This cover closes a hobby servo's gear room, mounts the servo and stops its output. Heights z are from the servo's underside, x from the body's centre.

- Case below: seam z 27, 40.4 × 19.7 mm; its lip, 0.8 high, stands 1.05 mm in from the outside.
- Panel, z 27: four 4.5 mm holes on 49 × 10, open to the ends by 2.7 mm slots.
- Output, x −10.2: bearing 10 × 3 mm, underside z 35.4, with a 6 mm shaft. Gear radius 8.8 to z 31.5. Its lug, 3 mm wide, radius 7.2, z 31.3 to 34.1, must stop 100° either side of −x. The horn starts at z 39.9.
- 1.5 mm pins: x 1.2, tip z 36.8; x 10.2, tip z 36.7. Their gears, the first of radius 7.3, end at z 35.1 and float 0.25 mm.
- Four 2 mm screws from below on 36 × 15, tips z 34.

At stall: 150 N sideways on the bearing, 0.588 N m on the stops. Yearly need: 100,000.

One moulding in PA6-GF30 puts the bearing seat and both pin holes on the same core, so their spacing doesn't depend on assembly. Side walls are 1 mm, thinning to about 0.8 mm beside the output gear, where the body's width leaves no more.

The bearing's pocket is 9.98 mm with twelve small ribs that grip at 9.9 mm. The roof above is relieved inside 8.8 mm, so it touches only the outer ring.

At stall the lug pushes with 0.588 / 0.0063 = 93 N. Each stop post is 1.6 mm thick, tied into the wall and backed by a rib.

Bosses end at z 35.35, which leaves the gears their float, and blind holes of 1.52 mm steady the pins. The boss at x 10.2 is stepped back to clear the neighbouring wheel.

The screws form their thread in 1.6 mm pilots, with 5.1 mm of full thread, 2.5 diameters. The mounting ears are 2.4 mm thick, each with a sloping rib.

The model, in build123d:

```python
"""Top cover."""

from math import radians, tan
from build123d import *

LENGTH, WIDTH, HEIGHT, CORNER_R = 40.8, 20.1, 38.0, 1.0
DRAFT = 0.5
EDGE_R = 0.2
BLEND_R = 0.3
LEAD_IN = 0.3
LOWER_SEAM, SEAM, SHOULDER_Z, PLATFORM_Z = 5.7, 27.0, 35.6, 37.6
REBATE_W, REBATE_H = 0.35, 0.4
PLATFORM_R, PLATFORM_W, PLATFORM_END, PLATFORM_BLEND = 10.0, 17.8, 14.2, 2.0
FRAME_START, FRAME_RIM, RECESS_DEPTH = 1.5, 1.0, 0.3
BUMP_R, PAD_R, PAD_Z = 2.0, 6.3, 37.2
TOWER_STEPS = [(13.2, 38.9), (11.2, 39.4)]  # diameter, top
SHAFT_HOLE = 6.4
TAB_SPAN, TAB_W, TAB_T, TAB_R = 54.6, 18.6, 2.4, 1.3
MOUNT_PITCH, MOUNT_HOLE, MOUNT_SLOT = (49.0, 10.0), 4.5, 2.7
GUSSET_W, GUSSET_H, GUSSET_END = 1.0, 1.7, 26.6
OUT_X = -10.2
LAST_CENTRES = 11.4
CENTRES = 9.0
MID_X = OUT_X + LAST_CENTRES
END_X = MID_X + CENTRES
TRAVEL = 200  # between the stops; the controller commands 180 of it
WALL = 1.1
COVER_WALL = 1.0
INSIDE_R = 0.3
SCREW_PITCH = (36.0, 15.0)
POST_R = 2.0
SCREW_PILOT = 1.6
GEAR_ROOM_R, LUG_ROOM_R = 9.05, 8.6  # round the output gear, and over its lug
THRUST_D = 3.6  # the bosses that the gears run against
TIP_ROOM_R = 7.6  # about the middle pin, where the third wheel's tips pass the end pin's boss
BEARING_BOSS_D = 12.4
STOP_T, STOP_START, STOP_END = 1.6, 5.4, 9.7
STOP_RIB, STOP_RIB_START = (1.2, 2.0), 6.5
END_FLOAT, GEAR_GAP = 0.15, 0.3  # of the output shaft, and between faces that pass each other
GEAR_FLOAT = 0.25  # of the compound gears on their pins, with room for the nylon to swell
PINION_2 = (31.3, 35.1)
WHEEL_3 = (31.6, 35.1)
WHEEL_4 = (26.1, 31.3)
LUG_W = 3.0
PIN_D = 1.5
MID_PIN_Z, MID_PIN_L = 21.3, 15.5
END_PIN_Z, END_PIN_L = 25.7, 11
BEARING = (6, 10, 3)
UPPER_BEARING_Z = WHEEL_3[1] + GEAR_GAP
RING_T, RING_RELIEF = 0.6, 0.15
SEAT_GRIP, SEAT_PLAY = 0.02, 0.02  # on the diameter, of pressed and of sliding seats; ground cores, tuned at first shots
CRUSH_RIBS, CRUSH_R, CRUSH_GRIP = 12, 0.3, 0.1  # ribs in the bearings' pockets, and their interference on the diameter


def level(z):
    return Plane.XY.offset(z)


def upright(x):
    return Axis((x, 0, 0), (0, 0, 1))


def lean(height, angle=DRAFT):
    return height * tan(radians(angle))


def outline(z, inset=0.0, posts=None):
    """The case's plan at height z, drawn in by inset; posts is the radius of the four corner posts that stay."""
    inset += lean(abs(z - LOWER_SEAM))
    with BuildSketch(level(z)) as plan:
        RectangleRounded(LENGTH - 2 * inset, WIDTH - 2 * inset, max(CORNER_R - inset, EDGE_R))
        if posts:
            add(corners(0, posts), mode=Mode.SUBTRACT)
    return plan.sketch


def corners(z, radius):
    """Four blocks that fill the corners, rounded about the case screws."""
    side = WIDTH / 2
    with BuildSketch(level(z)) as plan:
        with GridLocations(SCREW_PITCH[0] + side - 2 * radius, SCREW_PITCH[1] + side - 2 * radius, 2, 2):
            RectangleRounded(side, side, radius)
    return plan.sketch


def disc(z, d, x=0.0):
    with BuildSketch(level(z)) as plan:
        with Locations((x, 0)):
            Circle(d / 2)
    return plan.sketch


def strip(z, x0, x1, width, radius=EDGE_R):
    with BuildSketch(level(z)) as plan:
        with Locations(((x0 + x1) / 2, 0)):
            RectangleRounded(x1 - x0, width, radius)
    return plan.sketch


def section(points, x=0.0):
    """Half a section, as (radius, z), about an upright axis at x."""
    with BuildSketch(Plane.XZ) as half:
        with BuildLine():
            Polyline([(x + r, z) for r, z in points], close=True)
        make_face()
    return half.sketch


def socket(d, mouth, floor, x=0.0, lead=LEAD_IN, draft=0):
    """Half section of a blind hole with a lead-in at its mouth."""
    way = 1 if floor > mouth else -1
    return section([(0, mouth), (d / 2 + lead, mouth), (d / 2, mouth + way * lead), (d / 2 - lean(abs(floor - mouth), draft), floor), (0, floor)], x)


def cap(plan, height, radius=EDGE_R, draft=DRAFT):
    """A drafted step or room with the edge of its far end rounded."""
    with BuildPart() as step:
        extrude(plan, height, taper=draft)
        fillet(step.faces().sort_by(Axis.Z)[-1 if height > 0 else 0].edges(), radius)
    return step.part


def blend(plans, z, within):
    """The fillet round the foot of drafted steps where they rise from the level z, as far as it lies within a plan."""
    height = z + 2 * BLEND_R - within.bounding_box().min.Z
    with BuildPart() as foot:
        for plan in plans:
            extrude(plan, height, taper=DRAFT)
        extrude(strip(z, -LENGTH, LENGTH, LENGTH), -BLEND_R)
        ground = max(foot.faces().filter_by_position(Axis.Z, z - EDGE_R / 2, z + EDGE_R / 2), key=lambda face: face.area)
        fillet(ground.inner_wires()[0].edges(), BLEND_R)
        extrude(within, 2 * height, mode=Mode.INTERSECT)
    return foot.part


def room(mouth, floor, wall, draft=DRAFT):
    """A hollow of the case between its four corner posts, with its inside corners rounded."""
    depth = abs(floor - mouth)
    with BuildPart() as hollow:
        extrude(outline(mouth, wall, POST_R), depth, taper=draft)
        rising = [edge for edge in hollow.edges() if abs(edge.center().Z - mouth - depth / 2) < INSIDE_R]
        fillet([edge for edge in rising if abs(edge.center().X) > SCREW_PITCH[0] / 2 + EDGE_R or abs(edge.center().Y) > SCREW_PITCH[1] / 2 + EDGE_R], 1.5 * INSIDE_R)
        fillet(hollow.faces().sort_by(Axis.Z)[-1].edges(), INSIDE_R)
        if floor < mouth:
            mirror(about=level(mouth), mode=Mode.REPLACE)
    return hollow.part


def crush_ribs(z, across, grip=CRUSH_GRIP, count=CRUSH_RIBS, pitch=0.0, x=0.0):
    """Ribs in a pocket that grip a part of this size; with a pitch, they stand in pairs on flat faces."""
    with BuildSketch(level(z)) as plan:
        with Locations((x, 0)):
            with PolarLocations((across - grip) / 2 + CRUSH_R, count):
                with GridLocations(0, pitch, 1, 2 if pitch else 1):
                    Circle(CRUSH_R)
    return plan.sketch


rebate_z, tab_z = SHOULDER_Z - REBATE_H, SEAM + TAB_T
root_z = rebate_z - REBATE_H
ceiling, roof = SHOULDER_Z - WALL, PLATFORM_Z - WALL
with BuildSketch(level(root_z)) as platform:
    with Locations((OUT_X, 0)):
        Circle(PLATFORM_R)
    add(strip(0, OUT_X, PLATFORM_END, PLATFORM_W, 2 * EDGE_R))
    fillet(platform.vertices().filter_by_position(Axis.X, OUT_X, OUT_X + PLATFORM_R), PLATFORM_BLEND)
with BuildSketch(level(root_z)) as frame:
    add(strip(0, FRAME_START, PLATFORM_END, PLATFORM_W, 2 * EDGE_R))
    with Locations((MID_X, 0)):
        Circle(BUMP_R)
    fillet(frame.vertices().filter_by_position(Axis.Y, -BUMP_R, BUMP_R).filter_by_position(Axis.X, MID_X, PLATFORM_END), 2 * EDGE_R)
with BuildSketch(level(SEAM)) as tabs:
    RectangleRounded(TAB_SPAN, TAB_W, TAB_R)
    with GridLocations(*MOUNT_PITCH, 2, 2):
        Circle(MOUNT_HOLE / 2, mode=Mode.SUBTRACT)
    with GridLocations(TAB_SPAN, MOUNT_PITCH[1], 2, 2):
        Rectangle(TAB_SPAN - MOUNT_PITCH[0], MOUNT_SLOT, mode=Mode.SUBTRACT)
    fillet([v for v in tabs.vertices() if abs(abs(abs(v.Y) - MOUNT_PITCH[1] / 2) - MOUNT_SLOT / 2) < 0.01], 1.5 * EDGE_R)
with BuildPart() as gussets:
    with BuildSketch(Plane.XZ):
        root_x = LENGTH / 2 - lean(tab_z - LOWER_SEAM) - EDGE_R
        half = [(GUSSET_END, SEAM + TAB_T / 2), (GUSSET_END, tab_z - EDGE_R / 4), (root_x, tab_z + GUSSET_H)]
        Polygon(half + [(-x, z) for x, z in half[::-1]], align=None)
    extrude(amount=GUSSET_W / 2, both=True)
    fillet([edge for edge in gussets.edges() if edge.center().Z > tab_z and edge.length > GUSSET_W + EDGE_R], EDGE_R)
pad = disc(root_z, 2 * PAD_R, END_X)
margin = lean(SHOULDER_Z - LOWER_SEAM) + REBATE_W + 1.1 * EDGE_R
flat = strip(root_z, margin - LENGTH / 2, LENGTH / 2 - margin, WIDTH - 2 * margin, CORNER_R)

with BuildPart() as cover:
    # Skin
    add(cap(platform.sketch, PLATFORM_Z - root_z))
    extrude(outline(SEAM), HEIGHT - SEAM, taper=DRAFT, mode=Mode.INTERSECT)
    add(cap(outline(SEAM), rebate_z - SEAM))
    add(cap(outline(root_z, REBATE_W), SHOULDER_Z - root_z))
    add(cap(frame.sketch, HEIGHT - root_z))
    add(cap(pad, PAD_Z - root_z))
    add(blend([platform.sketch, pad], SHOULDER_Z, flat))
    for d, top in TOWER_STEPS:
        add(cap(disc(roof, d, OUT_X), top - roof))
    add(blend([disc(roof, TOWER_STEPS[0][0], OUT_X)], PLATFORM_Z, disc(roof, 2 * LUG_ROOM_R, OUT_X)))
    extrude(strip(HEIGHT, FRAME_START + FRAME_RIM, PLATFORM_END - FRAME_RIM, PLATFORM_W - 2 * FRAME_RIM), -RECESS_DEPTH, mode=Mode.SUBTRACT)
    add(cap(tabs.sketch, TAB_T, 0.75 * EDGE_R, 0))
    add(blend([outline(SEAM)], tab_z, strip(SEAM, -LENGTH / 2 - 2 * BLEND_R, LENGTH / 2 + 2 * BLEND_R, TAB_W - 2 * EDGE_R)))
    add(gussets.part)

    # Gear room
    add(room(SEAM, ceiling, COVER_WALL), mode=Mode.SUBTRACT)
    add(cap(disc(SEAM, 2 * GEAR_ROOM_R, OUT_X), WHEEL_4[1] + END_FLOAT + GEAR_GAP + INSIDE_R - SEAM, INSIDE_R), mode=Mode.SUBTRACT)
    with BuildSketch(level(ceiling - INSIDE_R)):
        with Locations((OUT_X, 0)):
            Circle(LUG_ROOM_R)
        add(strip(0, OUT_X, PLATFORM_END - WALL, PLATFORM_W - 2 * WALL, 2 * INSIDE_R))
    extrude(amount=roof - ceiling + INSIDE_R, mode=Mode.SUBTRACT)
    fillet(cover.faces().filter_by(Plane.XY).filter_by_position(Axis.Z, roof - EDGE_R, roof + EDGE_R).edges(), INSIDE_R)
    add(cap(disc(ceiling, 2 * (PAD_R - WALL), END_X), PAD_Z - WALL - ceiling, INSIDE_R), mode=Mode.SUBTRACT)

    # Ribbed pocket of the upper bearing; its shoulder bears on the outer ring only
    _, outside, width = BEARING
    seat_z = UPPER_BEARING_Z + width
    extrude(disc(UPPER_BEARING_Z, BEARING_BOSS_D, OUT_X), roof - UPPER_BEARING_Z)
    revolve(socket(outside - SEAT_GRIP, UPPER_BEARING_Z, seat_z, OUT_X), upright(OUT_X), mode=Mode.SUBTRACT)
    extrude(crush_ribs(seat_z, outside, x=OUT_X), LEAD_IN - width)
    extrude(disc(seat_z, outside - 2 * RING_T, OUT_X), RING_RELIEF, mode=Mode.SUBTRACT)
    extrude(disc(seat_z, SHAFT_HOLE, OUT_X), TOWER_STEPS[-1][1] - seat_z, mode=Mode.SUBTRACT)

    # Bosses that take the pins and limit the gears' end float
    for x, gear_top, pin_top in ((MID_X, WHEEL_3[1], MID_PIN_Z + MID_PIN_L), (END_X, PINION_2[1], END_PIN_Z + END_PIN_L)):
        face = gear_top + GEAR_FLOAT
        extrude(disc(face, THRUST_D, x), roof - face)
        revolve(socket(PIN_D + SEAT_PLAY, face, pin_top + END_FLOAT, x), upright(x), mode=Mode.SUBTRACT)

    # Step in the end pin's boss, which clears the third wheel's tips at the top of their float
    with BuildSketch(level(WHEEL_3[1] + GEAR_FLOAT)):
        with Locations((MID_X, 0)):
            Circle(TIP_ROOM_R)
        add(disc(0, 2 * THRUST_D, END_X), mode=Mode.INTERSECT)
    extrude(amount=GEAR_GAP, mode=Mode.SUBTRACT)

    # Stop posts for the output gear's lug, tied to the wall and backed by a rib
    stop_z = WHEEL_4[1] + GEAR_GAP
    for reach, top in ((LUG_ROOM_R + EDGE_R, roof), (STOP_END, ceiling + INSIDE_R)):
        with BuildSketch(level(stop_z)):
            for side in (1, -1):
                with Locations(Location((OUT_X, 0), side * (180 - TRAVEL / 2))):
                    with Locations((STOP_START, -side * (LUG_W + STOP_T) / 2)):
                        Rectangle(reach - STOP_START, STOP_T, align=(Align.MIN, Align.CENTER))
                    with Locations((STOP_RIB_START, -side * (LUG_W / 2 + STOP_T + STOP_RIB[1] / 2))):
                        Rectangle(*STOP_RIB, align=(Align.MIN, Align.CENTER))
        extrude(amount=top - stop_z, taper=-DRAFT)

    # Pilot holes of the case screws
    with Locations(Plane(origin=(0, 0, SEAM), z_dir=(0, 0, -1), x_dir=(1, 0, 0))):
        with GridLocations(*SCREW_PITCH, 2, 2):
            CounterSinkHole(SCREW_PILOT / 2, SCREW_PILOT / 2 + LEAD_IN, ceiling - SEAM, 90)

result = cover.part
```
